Ballast is needed under the tail of a carrier that turns in fresh water about an upright axis: at least 125 kg, centred 800 mm or more behind that axis, with nothing further than 1,250 mm from it. It hangs from the flat underside of a slab that reaches from 600 to 960 mm behind the axis and 413 mm to each side, and that has four M16 threads, 24 mm deep, at 805 and 900 mm behind and 160 mm to each side. Other bolt heads, 28 mm across their corners, stand out of the same face 702 mm behind the axis, and also 889 mm behind and 278 mm to each side; one piece a year is needed.

Weight is all this piece gives, so it should be one plain block. Lead would be smaller, but would need a sealed skin in the water. Stainless 304 plate, 100 mm thick, needs only sawing, four holes and broken edges.

At 350 by 520 mm it holds 18.1 litres, or about 143 kg. It reaches from 725 to 1,075 mm behind the axis, so its centre lies at 900, straight under the rear pair of bolts. These carry nearly all of it, about 700 N each.

The neighbours' bolt heads set two edges. The front edge stays 9 mm behind the heads at 702, and the sides, at 260, stay 4 mm inside those at 278. The rear corners swing at √(1,075² + 260²) = 1,106 mm.

The four through holes are 17.5 mm, for M16 bolts 120 mm long, which leaves 20 mm of thread in the slab above. Edges are chamfered 0.5 mm for handling.

CAD program (build123d, mm):

```python
"""Lower weight."""

from build123d import *

EDGE_BREAK = 0.5
WEIGHT_T = 100
WEIGHT_R = 2
LOWER_WEIGHT = ((-1075, -725), (-260, 260))
WEIGHT_BOLTS = [(x, y) for x in (-900, -805) for y in (-160, 160)]
CLEAR = {3: 3.2, 4: 4.5, 5: 5.5, 6: 6.6, 8: 9, 10: 11, 12: 13.5, 16: 17.5, 20: 21}
CUT = Mode.SUBTRACT


def outline(corners, plane=Plane.XY):
    """A face through corners (x, y) or (x, y, radius)."""
    with BuildSketch(plane) as sketch:
        with BuildLine():
            Polyline(*[c[:2] for c in corners], close=True)
        make_face()
        for x, y, radius in (c for c in corners if len(c) == 3):
            fillet(sketch.vertices().sort_by_distance((x, y, 0))[0], radius)
    return sketch.sketch


def panel(xs, ys, radius=0, plane=Plane.XY):
    corners = [(xs[0], ys[0]), (xs[1], ys[0]), (xs[1], ys[1]), (xs[0], ys[1])]
    return outline([(*c, radius) if radius else c for c in corners], plane)


def discs(plane, points, d, bore=0):
    with BuildSketch(plane) as sketch:
        with Locations(*points):
            Circle(d / 2)
            if bore:
                Circle(bore / 2, mode=CUT)
    return sketch.sketch


def holes(plane, points, d, depth):
    """Holes into the face on that plane; a negative depth goes along its normal."""
    extrude(discs(plane, points, d), -depth, mode=CUT)


def break_edges(plate, sides=(0, -1)):
    """Chamfers the edges that a plate has so far; sides: 0 its underside, -1 its top."""
    chamfer([edge for side in sides for edge in plate.edges().group_by(Axis.Z)[side]], EDGE_BREAK)


def make_weight(xs, ys):
    with BuildPart() as p:
        extrude(panel(xs, ys, WEIGHT_R), WEIGHT_T)
        break_edges(p)
        holes(Plane.XY, WEIGHT_BOLTS, CLEAR[16], -WEIGHT_T)
    return p.part


result = make_weight(*LOWER_WEIGHT)
```
